Each end of a model tank car's tank needs a closing cap that looks like a riveted, dished steel head.

Datum: the tank's axis and the barrel's end face; sizes in mm.

- Upper barrel: inside radius 11.1, outside 12.3. Its side walls end in tongues 2.4 below the axis.
- Lower trough: inside radius 11.7, ending at the same face.
- The cap must locate both halves and cover the upper barrel's end.
- A 0.5 wire handrail crosses in front, its centre 4.6 beyond the end face and 3.3 above the axis. The cap supports it at the middle.
- A brake post stands 4.5 beyond the end face, below the axis.
- Indoor use, light handling; 40,000 a year.

A ring of 11.05 mm radius enters the barrel by 1.5 mm, with 0.05 mm all round for cement. Below the tongues the ring steps out to 11.65 mm to fill the trough. The step starts 0.1 mm under the tongues, so it also keys the cap against turning.

The cap is moulded in HIPS like a shallow dish, with a 1.2 mm wall and a 2 mm crown. The dish reaches 3.1 mm beyond the end face and clears the brake post. A rim of 12.6 mm radius covers the barrel's end and hides the joint behind it.

Rivets stand only 0.18 mm proud: 19 across the dish and 28 round the rim. The mould parts through the rim's rivets, so they release in a straight pull.

Two 1.1 mm prongs with a 0.6 mm gap hold the handrail. The gap opens outward, so the wire drops in from the end.

The part in FreeCAD (millimetres):

```python
"""Tank head. A dished cap of even wall. Its joint with the barrel lies behind the rim.

The tank's axis is y, pointing outward from the tank's middle, and z is up. The barrel's end face lies at y = 63.4.
"""

from math import sqrt
import FreeCAD as App
import Part
from FreeCAD import Vector

GLUE_GAP = 0.1
TANK_R = 12.3
WALL = 1.2
RIM_R, RIM_W, RIM_Y, RIM_BACK = 12.6, 1.2, 65, 63.4
HEAD_EDGE_Y, HEAD_Y = 64.5, 66.5
PLUG_L, PLUG_WALL, CEMENT_GAP = 1.5, 1, 0.05  # the ring by which a head enters the barrel
BELLY_R = 13.1
BELLY_WALL = 1.4
TONGUE_Z = -2.4
RIVET_R, RIVET_SUNK, RIVET_Z, RIVET_PITCH, RIVET_COUNT = 0.3, 0.12, -0.35, 1.2, 19
RIM_RIVET_Y, RIM_RIVET_ANGLES = 64, range(24, 90, 5)  # from the top
WIRE_D = 0.5
WIRE_SLOT = 0.6
RAIL_Y = 68
RAIL_Z = 3.3
PRONG_D = 1.1

Y_AXIS = Vector(0, 1, 0)


def crown_radius(r, rise):
    return (r**2 + rise**2) / (2 * rise)


head_r, plug_r = RIM_R - RIM_W, TANK_R - WALL - CEMENT_GAP
crown_r, room_r = crown_radius(head_r, HEAD_Y - HEAD_EDGE_Y), plug_r - PLUG_WALL
centre, plug_y = HEAD_Y - crown_r, RIM_BACK - PLUG_L


def dome_y(r, x):
    return centre + sqrt(r**2 - x**2)


# Dome inside a raised rim, and the ring behind it
inside = Vector(room_r, dome_y(crown_r - WALL, room_r), 0)
rim_side = Vector(RIM_R, RIM_Y - 0.5, 0)
rim_top = Vector(RIM_R - 0.5, RIM_Y, 0)
head_edge = Vector(head_r, HEAD_EDGE_Y, 0)
crown = Vector(0, HEAD_Y, 0)
crown_inside = Vector(0, HEAD_Y - WALL, 0)
profile = Part.Wire(
    [
        Part.makePolygon(
            [
                inside,
                Vector(room_r, plug_y, 0),
                Vector(plug_r - 0.3, plug_y, 0),
                Vector(plug_r, plug_y + 0.3, 0),
                Vector(plug_r, RIM_BACK, 0),
                Vector(RIM_R, RIM_BACK, 0),
                rim_side,
            ]
        ),
        Part.Arc(
            rim_side,
            Vector(RIM_R - 0.5 + 0.5 * sqrt(0.5), RIM_Y - 0.5 + 0.5 * sqrt(0.5), 0),
            rim_top,
        ).toShape(),
        Part.makePolygon([rim_top, Vector(head_r + 0.25, RIM_Y, 0), head_edge]),
        Part.Arc(
            head_edge, Vector(head_r / 2, dome_y(crown_r, head_r / 2), 0), crown
        ).toShape(),
        Part.LineSegment(crown, crown_inside).toShape(),
        Part.Arc(
            crown_inside,
            Vector(room_r / 2, dome_y(crown_r - WALL, room_r / 2), 0),
            inside,
        ).toShape(),
    ]
)
head = Part.Face(profile).revolve(Vector(0, 0, 0), Y_AXIS, 360)

# A step in the ring fills the tank bottom and keys the head under the shell's tongues
above_step = Part.makeBox(
    3 * BELLY_R,
    10,
    2 * BELLY_R,
    Vector(-1.5 * BELLY_R, RIM_BACK - 5, TONGUE_Z - GLUE_GAP),
)
step_l = PLUG_L - 0.5
step_base = Vector(0, RIM_BACK - step_l, 0)
step = (
    Part.makeCylinder(BELLY_R - BELLY_WALL - CEMENT_GAP, step_l, step_base, Y_AXIS)
    .cut(Part.makeCylinder(plug_r - 0.3, step_l, step_base, Y_AXIS))
    .cut(above_step)
)
head = head.fuse(step)

# Rivets across the head and round the rim
row = [(k - RIVET_COUNT // 2) * RIVET_PITCH for k in range(RIVET_COUNT)]
head_rivets = [
    Part.makeSphere(
        RIVET_R, Vector(x, dome_y(crown_r - RIVET_SUNK, x), RIVET_Z), Y_AXIS
    )
    for x in row
]
rim_rivets = []
for a in RIM_RIVET_ANGLES:
    for side in (-1, 1):
        outward = App.Rotation(Y_AXIS, side * a).multVec(Vector(0, 0, 1))
        position = Vector(0, RIM_RIVET_Y, 0) + outward * (RIM_R - RIVET_SUNK)
        rim_rivets.append(Part.makeSphere(RIVET_R, position, outward))
head = head.multiFuse(head_rivets + rim_rivets)

# Forked handrail lug on an oval pad
pad_r, pad_y = 1.9 / 2, HEAD_Y - WALL
pad_top, pad_bottom = RAIL_Z + 4.1 / 2 - pad_r, RAIL_Z - 4.1 / 2 + pad_r
top_left, top_right = Vector(-pad_r, pad_y, pad_top), Vector(pad_r, pad_y, pad_top)
bottom_left = Vector(-pad_r, pad_y, pad_bottom)
bottom_right = Vector(pad_r, pad_y, pad_bottom)
oval = Part.Wire(
    [
        Part.Arc(top_left, Vector(0, pad_y, pad_top + pad_r), top_right).toShape(),
        Part.LineSegment(top_right, bottom_right).toShape(),
        Part.Arc(
            bottom_right, Vector(0, pad_y, pad_bottom - pad_r), bottom_left
        ).toShape(),
        Part.LineSegment(bottom_left, top_left).toShape(),
    ]
)
pad = Part.Face(oval).extrude(Vector(0, WALL + 0.15, 0))

prongs = []
for side in (-1, 1):
    prong = Part.makeCylinder(
        PRONG_D / 2,
        RAIL_Y + 0.7 - HEAD_Y,
        Vector(0, HEAD_Y, RAIL_Z + side * (PRONG_D + WIRE_SLOT) / 2),
        Y_AXIS,
    )
    end_edges = [e for e in prong.Edges if e.CenterOfMass.y > RAIL_Y]
    prongs.append(prong.makeFillet(0.4, end_edges))

web = Part.makeBox(
    0.8,
    RAIL_Y - WIRE_D / 2 - 0.05 - HEAD_Y,
    PRONG_D + WIRE_SLOT,
    Vector(-0.4, HEAD_Y, RAIL_Z - (PRONG_D + WIRE_SLOT) / 2),
)

result = head.fuse(pad).multiFuse(prongs).fuse(web).removeSplitter()
Part.show(result)
```
